Road wheels, rollers and front idlers of a tracked robot all run in pairs on the same rotating shaft, 900 of which are needed a year. From its middle, a 6001 bearing (bore 12 mm) sits between 27 and 35 mm on each side, and a wheel with a 12 mm bore is clamped from 35 to 64 mm by an M10 lock nut 11.4 mm high. Wheels come off for belt changes, and the shaft spins freely while a nut is turned. The worst load, from belt pull at the idlers, is 600 N on each wheel, centred 52 mm from the middle. Road water and disinfectant reach the ends.

Because the shaft turns with its wheels, each nut can clamp wheel and inner ring together against a shoulder. The shoulders are 16 mm across and stand at ±27 mm.

I turn it from stainless 304, since the ends stay wet. The bearing seats are 12.00 mm; beyond them the diameter drops to 11.96 mm, so a wheel slides off by hand. That seat stops at 58 mm, 6 mm inside the wheel's outer face, which leaves the nut free to clamp. The thread ends at 78 mm, 2.6 mm beyond the nut.

A 600 N wheel load, 21 mm from the bearing's centre, bends the 12 mm section with 12.6 N m, or about 74 MPa.

To stop the shaft spinning, each end has a broached 5 mm hexagon socket, 6 mm deep. Its pilot hole goes to 9 mm and takes the chips.

The model, in build123d:

```python
"""Axle."""

import math
from build123d import *

SLIP = 0.04  # taken off a shaft where a wheel or hub slides on
HUB_HALF = 35
WHEEL_BEARING = (12, 28, 8)
AXLE_HALF, AXLE_SEAT_END, AXLE_NUT, AXLE_SHOULDER_D = 78, 58, 10, 16
AXLE_SOCKET, AXLE_PILOT = (5, 6), (5.1, 9)  # a hexagon key holds the axle while a nut is turned: size and depth
X = Vector(1, 0, 0)
Z = Vector(0, 0, 1)


def polar(r, degrees):
    return r * math.cos(math.radians(degrees)), r * math.sin(math.radians(degrees))


def outline(points, plane=Plane.XY):
    """A face through points. A third number rounds that corner, or chamfers it if negative."""
    if sum(a[0] * b[1] - b[0] * a[1] for a, b in zip(points, points[1:] + points[:1])) < 0:
        points = points[::-1]
    corners = []
    for before, here, after in zip(points[-1:] + points, points, points[1:] + points[:1]):
        p, size = Vector(here[:2]), here[2] if len(here) > 2 else 0
        back, on = (Vector(before[:2]) - p).normalized(), (Vector(after[:2]) - p).normalized()
        half = math.radians(back.get_angle(on)) / 2
        leg = size / math.tan(half) if size > 0 else -size
        middle = [p + (back + on).normalized() * (size / math.sin(half) - size)] if size > 0 else []
        corners.append([p + back * leg, *middle, p + on * leg])
    edges = []
    for corner, following in zip(corners, corners[1:] + corners[:1]):
        for run in (corner, [corner[-1], following[0]]):
            if (run[0] - run[-1]).length > 1e-6:
                edges.append(Edge.make_three_point_arc(*run) if len(run) == 3 else Edge.make_line(*run))
    return plane * Face(Wire(edges))


def section(points):
    """Half the section of a turned piece, from (radius, z) points."""
    return outline(points, Plane.XZ)


def mirrored(half):
    """A turned section that is the same at both ends."""
    return half + [(p[0], -p[1], *p[2:]) for p in reversed(half)]


def at(point, z_dir=Z, x_dir=None):
    return Location(Plane(origin=point, x_dir=x_dir, z_dir=z_dir))


def drilled(d, depth, points, way):
    """Holes that end in the point of a 118 degree drill."""
    with Locations(*[at(p, way) for p in points]):
        add(Solid.revolve(section([(0, 0), (d / 2, 0), (d / 2, depth), (0, depth + 0.3 * d)]), 360, Axis.Z), mode=Mode.SUBTRACT)


def hexagon_socket(size, pilot, mouth, way):
    """A broached socket, (across flats, depth), in a pilot hole that is deeper for the chips."""
    drilled(*pilot, [mouth], way)
    extrude(at(mouth, way, X) * outline([polar(size[0] / math.sqrt(3), a) for a in range(0, 360, 60)]), size[1], dir=way, mode=Mode.SUBTRACT)


AXLE_PROFILE = mirrored([(0, AXLE_HALF), (AXLE_NUT / 2, AXLE_HALF, -1), (AXLE_NUT / 2, AXLE_SEAT_END), ((WHEEL_BEARING[0] - SLIP) / 2, AXLE_SEAT_END, -0.5),
                         ((WHEEL_BEARING[0] - SLIP) / 2, HUB_HALF), (WHEEL_BEARING[0] / 2, HUB_HALF - 0.5), (WHEEL_BEARING[0] / 2, HUB_HALF - WHEEL_BEARING[2]),
                         (AXLE_SHOULDER_D / 2, HUB_HALF - WHEEL_BEARING[2], -0.3)])

with BuildPart() as axle:
    revolve(section(AXLE_PROFILE), Axis.Z)
    for end in (Z, -Z):
        hexagon_socket(AXLE_SOCKET, AXLE_PILOT, end * AXLE_HALF, -end)

result = axle.part
```
